Gas springs balance the lifting door of a laboratory instrument. Each spring has an eye at both ends, and each eye needs a pivot.

- The lower pivot stands on a 2 mm steel wall, the upper one on a 3 mm steel arm facing it. Both sheets have a 6.2 mm hole.
- The two faces are 22 mm apart, and the spring runs midway, 11 mm from each.
- The arm ends above the lower pivot, and lifts the upper one clear of the wall when the door opens.
- The eye is 6 mm thick with a 6.1 mm bore. It must turn freely and come off for service.
- Behind the sheet sits a thin M6 nut, 3.2 mm high.
- The pivot must be held from the spring's side while that nut is tightened.
- Load: 25 N across the pivot, at the eye's middle.
- Alcohol may run down behind the covers.
- One design for all four places; 1,200 a year.

Because the spring runs midway between wall and arm, one stud serves both ends. It is turned from 303 stainless, which cuts cleanly and stands alcohol, and is then passivated.

A 14 mm body, 7.7 mm long, seats on the sheet and sets the eye's distance. The 6 mm journal beyond it is 6.6 mm long, giving the 6 mm eye 0.6 mm of end play. A 5 mm groove takes an E-clip, so the spring comes off without loosening the stud. For either eye, open and prop the door first. The stud stands 16.8 mm out, and with the door shut the wall leaves only 22 − 16.8 = 5.2 mm beyond the upper one. The lower eye must move 16.8 − 8 = 8.8 mm to clear its stud. With the door shut the arm reaches 236 mm down the spring's 342 mm, and there the spring's 15 mm tube would swing out 8.8 × 236 / 342 = 6.1 mm, where only 11 − 7.5 = 3.5 mm is free.

The M6 end is 8 mm long. Its 4.6 mm relief covers the first 2 mm, so even on the thinner wall the nut runs on full thread.

That relief is the weakest section. If it took all the bending, 25 N × 11 mm / (π × 4.6³ / 32) = 29 MPa, low for this steel.

A 3.3 mm hole across the body takes a bar that stops the stud turning while its nut is tightened.

CAD program (FreeCAD, mm):

```python
"""Strut stud."""

import FreeCAD as App
import Part
from FreeCAD import Vector

X = Vector(1, 0, 0)
Z = Vector(0, 0, 1)
JOURNAL = 6
STUD_THREAD = 8
STRUT_STUD = (14, 7.7, 6.6)


def turned(profile):
    """A profile of (diameter, z), revolved about z."""
    points = [Vector(d / 2, 0, z) for d, z in profile]
    half = Part.Face(Part.makePolygon(points + points[:1]))
    return half.revolve(Vector(0, 0, 0), Z, 360)


def stud_profile(across, body, journal):
    """M6 end with its relief, body, journal, groove for a DIN 6799 5 clip."""
    groove = body + journal
    return [(0, -STUD_THREAD), (4.6, -STUD_THREAD), (6, 0.7 - STUD_THREAD), (6, -2), (4.6, -2), (4.6, 0), (across, 0), (across, body), (JOURNAL, body),
            (JOURNAL, groove), (5, groove), (5, groove + 0.75), (JOURNAL, groove + 0.75), (JOURNAL, groove + 2), (5, groove + 2.5), (0, groove + 2.5)]


def stud(across, body, journal):
    part = turned(stud_profile(across, body, journal))
    bore = Part.makeCylinder(3.3 / 2, across + 2, Vector(-across / 2 - 1, 0, body / 2), X)
    return part.cut(bore)  # a bar holds it here while its nut is tightened


result = stud(*STRUT_STUD)
Part.show(result)
```
